The front wheels of a toy racing car need a bright face that covers the pin they turn on. Datum in mm: wheel axis, with z 0 at the face and z outward.

- The tyre is of PP. Its recess is 25.2 across, with its floor at z −4. The tyre's edge stands at z 1.
- The floor is 1.9 thick and has four windows at the recess's edge, each 4.6 wide and 3.6 deep radially. Behind it, a ledge faces inward at z −8.5.
- The pin's head, 4 across, reaches z −3.9, or −3.6 when the wheel is pushed in, and must not touch.
- A child can pull at it with 70 N for ten seconds; loose, it would be a small part.
- It is fitted by hand, without glue or screws.
- It should look like a spoked racing wheel in silver.
- 200,000 a year, two to a toy.

A hub that goes on by hand and then resists 70 N calls for hooks with square barbs. Four of them pass through the windows, each 4 mm wide and 1.1 mm thick. The pull puts 70 / 17.6 = 4 MPa of tension in the hooks. Their barbs overlap the ledge by about 0.4 mm, which gives 11 MPa on the contact. The pull acts there, 0.85 mm outside the hooks' middle, so it also bends them: 17.5 × 0.85 / 0.81 adds 18 MPa. ABS, which yields near 40 MPa, bears the 22 MPa in all. The bending also draws the barbs inward, off the ledge. Friction holds them if its coefficient is over 1.5 × 0.85 / 7.15 = 0.18; ABS on PP has about 0.25. That margin is thin, so the first mouldings must be pulled with 70 N.

To snap in, each hook bends about 0.43 mm. Slots beside it free it over 7 mm, so the strain is 1.5 × 1.1 × 0.43 / 7.15² = 1.4%, which ABS takes once. Between the hooks the skirt stops at the recess's floor.

The disc is dished by 2 mm, and its back lies at z −3.4, which leaves 0.2 mm to the pin's head even when the wheel is pushed in. Ten forked spokes and twenty rivet dimples are shallow relief, so a two-plate injection mould forms everything. Silver spray gives the colour.

The model, in CadQuery:

```python
"""Front hub."""

import math
import cadquery as cq

WALL = 1.6
RIB_DRAFT = 0.6
FRONT_WHEEL = (34, 25)
HUB_RIM, HUB_STEP, HUB_DISH, HUB_CENTRE = 0.77, 0.68, 2, 0.22  # of the hub's radius; the dish in mm
SPOKES, SPOKE_W, SPOKE_FORK, SPOKE_SPREAD, SPOKE_TOP, RIVETS, RIVET_D = 10, 0.9, 0.44, 10, 0.9, 20, 0.9
HUB_DEEP = 4
HUB_T = 1.4
HOOKS, HOOK_W, HOOK_T, HOOK_SLOT, LEDGE, BARB, BARB_L = 4, 4, 1.1, 1, 8.5, 0.55, 1.8  # the hub hooks through the tyre's web
HOOK_PLAY = 0.25


def polar(centre, radius, degrees):
    return centre[0] + radius * math.cos(math.radians(degrees)), centre[1] + radius * math.sin(math.radians(degrees))


def outline(corners):
    """The face inside these corners, rounded where a corner has a radius."""
    face = cq.Sketch().polygon([c[:2] for c in [*corners, corners[0]]])
    for x, y, radius in (c for c in corners if len(c) > 2):
        face = face.reset().vertices(cq.selectors.NearestToPointSelector((x, y, 0))).fillet(radius)
    return face.reset()


d = FRONT_WHEEL[1]

r = d / 2
rim, step, centre, floor, catch = r * HUB_RIM, r * HUB_STEP, r * HUB_CENTRE, -HUB_DISH - HUB_T, -LEDGE - HOOK_PLAY
section = [(0, -0.7), (centre * 0.5, -0.7, 0.3), (centre * 0.55, -1.2), (centre * 0.7, -1.2), (centre * 0.73, -0.3), (centre, -0.3, 0.25), (centre + 0.1, -HUB_DISH),
           (step - 0.1, -HUB_DISH), (step, -SPOKE_TOP + 0.1), (rim - 0.4, -SPOKE_TOP + 0.1), (rim, 0), (r - 0.05, 0, 0.3),
           (r + 0.05, catch), (r + BARB, catch), (r + BARB, catch - 0.4), (r - 0.1, catch - BARB_L), (r - HOOK_T + 0.1, catch - BARB_L),
           (r - HOOK_T, -WALL), (rim + 0.6, -WALL), (rim, floor), (0, floor)]
disc = cq.Workplane("XZ").placeSketch(outline(section)).revolve(360, (0, 0, 0), (0, 1, 0))

# of the skirt, four hooks keep their length; a slot frees each side of them
slots = [
    cq.Location((0, 0, 0), (0, 0, 1), (i + 0.5) * 360 / HOOKS) * cq.Location((r, side * (HOOK_W + HOOK_SLOT) / 2, 0))
    for i in range(HOOKS)
    for side in (1, -1)
]
disc = disc.cut(
    cq.Workplane("XY")
    .workplane(offset=-WALL)
    .pushPoints(slots)
    .rect(2 * HOOK_T + 1, HOOK_SLOT)
    .extrude(-LEDGE - BARB_L, taper=-RIB_DRAFT)
)
hooks = (
    cq.Workplane("XY")
    .workplane(offset=-HUB_DEEP)
    .polarArray(r, 180 / HOOKS, 360, HOOKS)
    .rect(2 * HOOK_T + 2, HOOK_W + HOOK_SLOT)
    .extrude(-LEDGE)
)
disc = disc.cut(cq.Workplane("XY").workplane(offset=-HUB_DEEP).circle(r + 1).extrude(-LEDGE).cut(hooks))

# forked spokes in relief
fork = (r * SPOKE_FORK, 0)
bars = cq.Sketch()
for start, end in (((centre - 0.3, 0), fork), *[(fork, polar((0, 0), step + 0.2, way * SPOKE_SPREAD)) for way in (1, -1)]):
    run = cq.Vector(*end) - cq.Vector(*start)
    middle = ((start[0] + end[0]) / 2, (start[1] + end[1]) / 2)
    bars = bars.push([middle]).rect(run.Length + 0.3, SPOKE_W, angle=math.degrees(math.atan2(run.y, run.x))).reset()
spoke = cq.Workplane("XY").workplane(offset=-HUB_DISH).placeSketch(bars).extrude(HUB_DISH - SPOKE_TOP)
for i in range(SPOKES):
    disc = disc.union(spoke.rotate((0, 0, 0), (0, 0, 1), i * 360 / SPOKES))

# rivet dimples round the rim
dimple = cq.Solid.makeCone(RIVET_D / 2 - 0.2, RIVET_D / 2, 0.25, pnt=cq.Vector(0, 0, -0.25))
disc = disc.cut(
    cq.Workplane("XY").polarArray((r + rim) / 2, 0, 360, RIVETS).eachpoint(lambda loc: dimple.moved(loc), True)
)

result = disc
```
